- A hydraulic cylinder's hinge pin must neither turn in its lugs nor slide out. This part holds it.
- Pin: 29.9 mm across, alloy steel 42CrMo4, standing 10 mm proud of the lug's outer face.
- Lug: flat, with an M12 thread 45 mm from the pin's axis.
- Load: the strongest cylinder pushes 65.3 kN. At a friction of 0.15 on the pin's 15 mm radius, that turns it with 147 N m.
- The pin is pulled in a quarry, with hand tools, by someone in gloves. Slurry and rain.
- 75 a year.

A welded flag with one screw stops both movements, and undoing that screw frees the pin. It is cut by laser from 8 mm S355.

The outline wraps two circles: 28 mm radius round the pin and 17 mm round the screw, 45 mm apart. The pin's hole is 30.2 mm. The pin ends 2 mm above the flag, which leaves a step for the weld, and about 13 mm of steel surrounds the hole, or 6 mm beside the jacking thread. 42CrMo4 hardens and can crack beside a cold weld, so the pin is preheated to about 250 °C and cools slowly afterwards.

The screw sees 147 / 0.045 = 3.3 kN. On 12 x 8 mm of flag that bears with 34 MPa. Its hole is 13.5 mm, so the flag still finds the thread after welding has pulled it a little. A plain flag would give no grip for drawing the pin: it lies flat on the lug, and nothing gets behind it. So an M12 thread goes right through, 27 mm from the pin's axis toward the screw, and is kept full of grease: there the flag's own M12 x 20 screw jacks it off the lug. Of the screw's 20 mm, 8 fill the flag and up to 5.3 under the head lack full thread, which leaves a gap of at least 6 mm, and a bar behind the flag does the rest. Wiped clean, the screw goes back with fresh threadlocker. Black paint covers the flag; a grub screw keeps weld spatter and paint out of the jacking thread.

The part in CadQuery (millimetres):

```python
"""Ram flag."""

import math
import cadquery as cq

WEB = 8  # webs, flags, hoods, shoes
CLEARANCE = {4: 4.5, 6: 6.6, 8: 9, 10: 11, 12: 13.5, 16: 17.5, 20: 21}
RAM_PIN_D = 30
hole, large, small, pitch = RAM_PIN_D, 28, 17, 45
FLAG_SCREW = 12
FLAG_JACK_X = 27  # M12 thread right through, where the flag's own screw jacks it off the lug; cut 10.2 and tapped, drawn at the thread's outside


def polar(r, angle, centre=(0, 0)):
    return centre[0] + r * math.cos(math.radians(angle)), centre[1] + r * math.sin(math.radians(angle))


tangent = math.degrees(math.acos((large - small) / pitch))  # where the straights leave both rounds

result = (
    cq.Workplane("XY")
    .moveTo(*polar(large, tangent))
    .threePointArc((-large, 0), polar(large, -tangent))
    .lineTo(*polar(small, -tangent, (pitch, 0)))
    .threePointArc((pitch + small, 0), polar(small, tangent, (pitch, 0)))
    .close()
    .extrude(WEB / 2, both=True)
    .faces(">Z")
    .workplane(origin=(0, 0, 0))
    .pushPoints([(0, 0)])
    .hole(hole + 0.2)
    .pushPoints([(pitch, 0)])
    .hole(CLEARANCE[FLAG_SCREW])
    .pushPoints([(FLAG_JACK_X, 0)])
    .hole(FLAG_SCREW)
)
```
